- Holds the radio aerials at the tail of a quadcopter, behind the body. 2,000 are needed a year.
- Datum: midway between two tail standoffs, on the deck they stand on; x left, y aft, z up.
- Standoffs: 5 mm in diameter at (±9.8, 0), 23 mm high between deck and roof. The roof must clamp on them alone.
- Video antenna: rubber sleeve 4.8 mm in diameter, 7 mm of which sits in the holder, with a thin lead that runs forward into the body. It points aft and 20° up, and has to pull out by hand after a crash.
- Battery lead: two wires 3.4 mm thick, which leave the body close above the antenna's holder and bear to the left.
- Owners may add two plastic aerial tubes, 3 mm in diameter, which point aft, 36° outward and 10° up, one on each side.
- Load: the aerials' few grams, and knocks.

Five bores in four directions would need a mould with several slides, which 2,000 pieces don't repay. Sintered PA12 gives them all in one print and is tough enough for knocks.

Two sleeves, 7.8 mm outside and bored 5.3, slip over the standoffs, so the mount needs no screws. They are drawn 22.5 mm high, 0.5 less than the gap, so that the roof clamps on the standoffs and not on the nylon. Sintering holds such a height to about ±0.3 mm, which leaves 0.2 mm at worst; a sleeve drawn only 0.2 mm less than the gap could come out 23.1 mm high and take the clamp itself. A web 3 mm thick and 15.5 mm high joins them.

The antenna's holder is 11.5 mm across and bored 4.5, so the 4.8 mm rubber sleeve is a push fit that can be pulled out. It is swung 4° to the right, away from the battery lead. The two side sockets are 7 mm outside with 3 mm bores. Sintered bores come out slightly small, and a 3 mm tube won't enter these as printed, so each is opened with a 3 mm drill before the mount is fitted. Nylon closes in a little behind the drill, so the tube is then a push fit and stays in; a larger drill would leave it loose. All three bosses run back into the web, and their bores go right through it, which lets the antenna's lead pass forward.

The part in build123d (millimetres):

```python
"""Antenna mount. Two sleeves for the tail standoffs, a holder for the video antenna and two sockets for aerial tubes."""

from build123d import *

UP = (Align.CENTER, Align.CENTER, Align.MIN)
DOWN = (Align.CENTER, Align.CENTER, Align.MAX)
SIDES = (1, -1)
ARM_T = 5
DECK_T = 1.5
Z_NOSE = 3  # over the floor; TAIL_POST, HOLDER_AT and TUBE_AT count from the craft's centre on the floor, and MOUNT_PLACE brings them to the mount's datum
Z_ARM = Z_NOSE + DECK_T
Z_TAIL = Z_ARM + ARM_T
Z_DECK = Z_TAIL + DECK_T
SHORT_POST = 23
TAIL_POST = (9.8, 72)
POST_D = 5
SLEEVE_D, SLEEVE_H, SLEEVE_PLAY, WEB_T, WEB_H = 7.8, SHORT_POST - 0.5, 0.3, 3, 15.5  # sintered 0.3 too high, the sleeves still clear the roof
SOFT_GRIP, BOSS_L = 0.3, 16  # the bosses run on into the web
HOLDER_D = 11.5
HOLDER_AT = (0, 81, 26)
ANTENNA_RISE = 20
ANTENNA_SWING = 4
TUBE_D, TUBE_BORE, TUBE_AT, TUBE_SWING, TUBE_RISE = 7, 3, (10, 80.9, 16.9), 36, 10  # bores opened with a 3 mm drill after printing
ANTENNA_BASE_D = 4.8


def pair(*points):
    """Points on the left, and their twins on the right."""
    return [(s * x, y) for x, y in points for s in SIDES]


def aimed(at, swing, rise):
    """A place whose z points aft, swung toward the right and raised."""
    return Pos(at) * Rot(0, 0, swing) * Rot(rise - 90, 0, 0)


ANTENNA_PLACE = aimed(HOLDER_AT, ANTENNA_SWING, ANTENNA_RISE)
MOUNT_PLACE = Pos(0, TAIL_POST[1], Z_DECK)
HOLDER = MOUNT_PLACE.inverse() * ANTENNA_PLACE
TUBES = [MOUNT_PLACE.inverse() * aimed((s * TUBE_AT[0], *TUBE_AT[1:]), -s * TUBE_SWING, TUBE_RISE) for s in SIDES]
MOUNT_BOSSES = [(HOLDER, HOLDER_D, ANTENNA_BASE_D - SOFT_GRIP), *((t, TUBE_D, TUBE_BORE) for t in TUBES)]  # mouth, outside, bore

post_x, aft = TAIL_POST[0], (Align.CENTER, Align.MIN, Align.MIN)
with BuildPart() as p:
    for place, d, _ in MOUNT_BOSSES:
        with Locations(place):
            Cylinder(d / 2, BOSS_L, align=DOWN)
    split(bisect_by=Plane.XZ, keep=Keep.BOTTOM)
    Box(2 * post_x, WEB_T, WEB_H, align=aft)
    with Locations(*pair((post_x, 0))):
        Cylinder(SLEEVE_D / 2, SLEEVE_H, align=UP)
        Hole((POST_D + SLEEVE_PLAY) / 2)
    for place, _, d in MOUNT_BOSSES:
        with Locations(place):
            Cylinder(d / 2, BOSS_L, align=DOWN, mode=Mode.SUBTRACT)

result = p.part
```
